Requirements for the piece that holds a wheel motor's fixed shaft up against its seat in a swing arm:
- The shaft is 17 mm thick with two flats 14 mm apart; the lower flat is 9.6 mm wide and stands 0.5 mm proud of the arm's foot.
- The foot reaches 25 mm behind the shaft's middle and 33 mm ahead of it, and is 26 mm wide across the arm. It has two M6 threads, 16.5 mm each side of the shaft's middle.
- Each screw pulls with 5 kN, so that the joint never opens under the wheel's 40 N m tilt or turns under 15 N m of motor torque.
- A brake drum stands 1 mm outside the arm's outer face.
- Below there is 60 mm of free height, over a floor that is mopped.
- Each robot has two; 4,000 a year.

This is a short beam: two screws pull its ends up and the shaft's flat holds its middle down. As it bends, the load moves to the edges of the flat, 4.8 mm from the middle. The moment is 5,000 × (16.5 − 4.8) = 58,500 N mm.

In 7.94 mm plate, 26 mm wide, that gives 58,500 / 273 = 214 MPa against S235's yield of 235. The next thinner stock, 6.35 mm, would see about 335 MPa and bend for good. The margin is small, so the screws must be tightened by torque.

The width equals the arm's, which uses the full length of the clamped flat and stays clear of the brake drum. Spread over these 26 mm, the 10 kN keeps the joint shut up to 10,000 × 26 / 6 = 43,300 N mm, or 43 N m of tilt, against 40. The shaft would tip right over an edge only at 130 N m, but the joint gapes long before that, so this margin too is small and hangs on the screws' torque.

A flat 53 × 26 mm plate with 3 mm corners and two 6.6 mm holes needs only laser cutting, drilling, tumbling and zinc plating.

The model, in FreeCAD:

```python
"""Shaft clamp."""

import FreeCAD as App
import Part
from FreeCAD import Vector

T79 = 7.94
CLEAR = {3: 3.4, 4: 4.5, 5: 5.5, 6: 6.6, 8: 9}  # ISO 273 clearance holes
ARM_W = 26
CLAMP_L = 50
CLAMP_SCREW_X = 16.5
SIDES = (-1, 1)  # behind and ahead of the shaft


def holes(*sets):
    """Circles for sets (diameter, places); a hole at a thread's own diameter is tapped."""
    return [Part.Face(Part.Wire(Part.makeCircle(d / 2, Vector(x, y, 0)))) for d, places in sets for x, y in places]


length = CLAMP_L + 3
clamp = Part.makeBox(length, ARM_W, T79, Vector(-length / 2, -ARM_W / 2, 0))
clamp = clamp.makeFillet(3, [e for e in clamp.Edges if e.BoundBox.ZLength > T79 / 2])
for hole in holes((CLEAR[6], [(s * CLAMP_SCREW_X, 0) for s in SIDES])):
    clamp = clamp.cut(hole.extrude(Vector(0, 0, T79)))

result = clamp
Part.show(result)
```
